- Hangs a lamp or a small camera under a cross tube of an underwater vehicle.
- Above: a two-part plastic clamp round the tube, which is 32 mm in diameter and has its axis 27 mm above the clamp's underside. Its flat underside is 60 mm long across the tube and 16 wide along it. The middle of that face is the datum.
- Two M5 x 60 stainless screws come down through the clamp, 23 mm to either side of the datum across the tube. They stand 6 mm out of its underside and must be held by this part.
- Below: the lamp, which points across the tube. It has a flat 18 mm wide on top with two M4 threads in line, 24 mm apart. The flat ends at a shoulder 30 mm ahead of their middle.
- Lamp and camera have bodies of bare aluminium. The lamp has a zinc anode of its own, the camera none.
- The lamp's screws go in from above, and must stay within reach of a key while the clamp is closed.
- Lamp: up to 1 kg; jerks of 3 g.
- Sea water, often taken apart.
- Eighteen a year.

If the lamp hung straight below the clamp, the clamp would cover its screws, and the M5 tips would press on its flat. So the plate carries it 17 mm to one side, along the tube. The M4 heads then sit 5.5 mm clear of the clamp. The tube still overhangs them, and leaves 12 mm above each head: too little for a plain 3 mm key, whose short arm is about 20 mm long. A ball-ended key reaches them, leaned 15 to 25 degrees outward from the tube.

This sets the outline: 59 x 33 mm, with every hole line 8 mm from the nearest long edge. The plate ends 0.5 mm short of the lamp's shoulder, so it must not grow longer.

The plate serves as the nut for the clamp screws, with two M5 threads right through it. Five millimetres give six turns of thread. Strength asks for far less: 30 N on a 17 mm arm bends it with about 2 MPa.

Threads that are wet and often undone call for stainless steel 316 rather than aluminium. Stainless screws can gall in them, so they go in with fresh medium thread locker each time, which lubricates them and keeps the sea out.

Bare stainless steel makes bare aluminium corrode in sea water. The lamp's zinc guards it, but the camera has none, and a bare plate would pit its housing. Every plate therefore gets a coat of epoxy paint on all faces, with the threads masked, which leaves little more than the screws bare. The coat is about 0.1 mm thick, so 0.4 mm remains to the lamp's shoulder. Chips are touched up whenever the lamp or camera is taken off. The blank is laser-cut with 4 mm corners. Two 4.5 mm holes are drilled for the lamp, the clamp's threads are tapped, and the plate is tumbled to take off sharp edges, on which paint would lie thin. Then its threads are masked, and it is blasted with corundum, so that the paint holds, and painted.

The part in CadQuery (millimetres):

```python
"""Lamp plate. x runs across the tube, y along it and z up. The origin lies on the underside: the datum under the clamp is at (0, 0, 5)."""

import cadquery as cq

CLEAR = {3: 3.4, 4: 4.5, 5: 5.5, 6: 6.6, 8: 9}

LAMP_SCREWS = (20, 44)
CLAMP_W = 16
CLAMP_L = 60
CLAMP_SCREW = 23
LAMP_OFFSET = 17
LAMP_PLATE_T = 5
CLAMP_THREADS = [(s * CLAMP_SCREW, 0) for s in (-1, 1)]
LAMP_PLATE_HOLES = [(z - sum(LAMP_SCREWS) / 2, LAMP_OFFSET) for z in LAMP_SCREWS]

plate = (
    cq.Workplane("XY")
    .center(0, LAMP_OFFSET / 2)
    .rect(CLAMP_L - 1, LAMP_OFFSET + CLAMP_W)
    .extrude(LAMP_PLATE_T)
    .edges("|Z")
    .fillet(4)
    .faces(">Z")
    .workplane(origin=(0, 0, 0))
    .pushPoints(CLAMP_THREADS)
    .hole(5)  # M5, tapped through
    .faces(">Z")
    .workplane(origin=(0, 0, 0))
    .pushPoints(LAMP_PLATE_HOLES)
    .hole(CLEAR[4])
)

result = plate  # stainless steel, painted with epoxy on all faces; the threads are masked
```
